- Upright that holds two level steel plates apart in the frame of an indoor robot; seven are used in each, 14,000 a year.
- The plates' facing sides are 213 mm apart. Each plate is 3 mm thick and has a 6.6 mm hole on the post's axis for an M6 × 14 screw.
- At some places a round screw head, 5.5 mm across and 3 mm high, stands on the lower plate 8.5 mm from the axis. It has to stop the post from turning.
- Two of the seven also hold a plastic box against one side, 10 mm from the axis, by M4 screws 41 and 131 mm above the lower plate. Those heights need some adjustment.
- Worst load on one post, when somebody leans on the robot's top: 500 N along it and 30 N sideways.
- Dry indoor air.

I want one piece that serves all seven places, so I look for a section with fixings already in it. Stock 20 × 20 aluminium profile with 6 mm T-slots does that. It is sawn to 213 mm, and its 5 mm core hole is tapped M6, 14 mm deep at both ends. An M6 × 14 screw through a 3 mm plate then has 11 mm of thread.

The slots do two more jobs. Slide-in nuts take the box's M4 screws at any height, so no cross holes need drilling. The 5.5 mm screw head stands in the 6 mm slot and keeps the post from turning.

The loads are small. At the tapped ends about 177 mm² of metal is left, so 500 N gives 3 MPa. The side load bends the post with 30 × 213/2 = 3,200 N mm; over a section modulus of about 750 mm³ that is 4 MPa.

CAD program (CadQuery, mm):

```python
"""Post."""

import cadquery as cq

POST_L = 213
END_TAP = 14


def post_outline():
    """20 x 20 profile with four 6 mm T-slots."""
    side = [(9, 10), (3, 10), (3, 8.2), (5.5, 8.2), (5.5, 6.8), (2.9, 4.2)]
    side += [(-x, y) for x, y in side[::-1]]
    quarter_turns = [(1, 0), (0, 1), (-1, 0), (0, -1)]  # (cos, sin)
    return [(x * c - y * s, x * s + y * c) for c, s in quarter_turns for x, y in side]


result = (
    cq.Workplane("XY")
    .polyline(post_outline())
    .close()
    .circle(2.5)
    .extrude(POST_L)
    .faces("<Z")
    .workplane()
    .hole(6, END_TAP)
    .faces(">Z")
    .workplane()
    .hole(6, END_TAP)
)
```
